A rocking shaft joins the two moving parts of a toy motor's speed governor. Datum: midway between two 0.5 mm brass plates with inner faces at x = ±11; in mm.

- Plate holes: 1.9 in both.
- Pallet: steel, 1.2 thick, between the plates, left face at x = -8.3. Its bore is 2.55 with a flat 1.0 from the axis.
- Balance: steel, 1.2 thick, outside the right plate, with its near face at x = -13.3. It is fitted after the plates are closed. Its bore is 1.5 with a flat 0.5 from the axis.
- Both flats face the same way, and neither part may slip or shift.
- Motion: 30 degrees at most, some 56 swings a second; shock torque up to 10 N mm.
- The left plate goes on last, over pillars that end at x = 12.4.
- Oiled; 20,000 a year.

Pallet and balance go on from the same end, one before the plates close and one after, so the staff gets thinner toward the right. It steps from a 3.8 mm collar to a 2.6 mm pallet seat, a 2.2 mm body, a 1.8 mm pivot and a 1.55 mm balance seat. The balance seat thus passes through the plate's 1.9 mm hole.

Each part stops on a shoulder, the pallet on the collar and the balance on the end of the pivot. This leaves the balance 1.8 mm clear of the plate. Both seats are knurled and 0.05 mm over their bores. The flats set the angle between the two parts and take the shocks.

Steps, flats and knurls can all be formed without cutting, so the staff is cold-headed from C10C. The left pivot is 2.4 mm long and reaches x = 13.15, so the plate finds it before it meets the pillars.

CAD program (CadQuery, mm):

```python
"""Pallet staff. Pallet and balance each stop on a shoulder and are clocked by a flat.
It is built along z, which stands for the brief's x, from the same datum; the flats are on the program's +x side."""

import cadquery as cq

PLATE_T = 0.5
PLATE_GAP = 22
END_PLAY = 0.25
PRESS = 0.05
LEAD_IN = 0.3
STAFF_PIVOT_L = 2.4
GOVERNOR_PINION_X = -8.5
STAR_T = 0.8
PALLET_T = 1.2
STAFF_D, STAFF_PIVOT_D, STAFF_COLLAR_D, STAFF_COLLAR_L, BALANCE_GAP = 2.2, 1.8, 3.8, 1, 1.8
PALLET_BORE, PALLET_FLAT, BALANCE_BORE, BALANCE_FLAT = 2.55, 1, 1.5, 0.5  # flats count from the axis
CORE_D = 7
PLATE_X = PLATE_GAP / 2
SHOULDER_X = PLATE_X - END_PLAY  # where the motor's shafts step down to their pivots

BALANCE_X = -PLATE_X - PLATE_T - BALANCE_GAP - PALLET_T


def turned(steps):
    """The half section of a shaft from its steps (diameter, from, to), with a lead-in at each end."""
    (d0, start, _), (d1, _, end) = steps[0], steps[-1]
    points = [(d / 2, z) for d, low, high in steps for z in (low, high)]
    return [(0, start), (d0 / 2 - LEAD_IN, start), (d0 / 2, start + LEAD_IN), *points[1:-1], (d1 / 2, end - LEAD_IN), (d1 / 2 - LEAD_IN, end), (0, end)]


PALLET_X = GOVERNOR_PINION_X - (STAR_T + PALLET_T) / 2
STAFF_COLLAR_X = PALLET_X + PALLET_T
STAFF_STEPS = [(BALANCE_BORE + PRESS, BALANCE_X - 2 * LEAD_IN, BALANCE_X + PALLET_T), (STAFF_PIVOT_D, BALANCE_X + PALLET_T, -SHOULDER_X),
               (STAFF_D, -SHOULDER_X, PALLET_X - 2 * LEAD_IN), (PALLET_BORE + PRESS, PALLET_X - LEAD_IN, STAFF_COLLAR_X), (STAFF_COLLAR_D, STAFF_COLLAR_X, STAFF_COLLAR_X + STAFF_COLLAR_L),
               (STAFF_D, STAFF_COLLAR_X + STAFF_COLLAR_L, SHOULDER_X), (STAFF_PIVOT_D, SHOULDER_X, SHOULDER_X + STAFF_PIVOT_L)]
STAFF_FLATS = [(BALANCE_FLAT, *STAFF_STEPS[0][1:]), (PALLET_FLAT, -SHOULDER_X, STAFF_COLLAR_X)]

piece = cq.Workplane("XZ").polyline(turned(STAFF_STEPS)).close().revolve(360, (0, 0, 0), (0, 1, 0))
for flat, low, high in STAFF_FLATS:
    piece = piece.cut(
        cq.Workplane("XY", origin=(flat, 0, low))
        .box(CORE_D - flat, 2 * CORE_D, high - low, centered=(False, True, False))
    )

result = piece
```
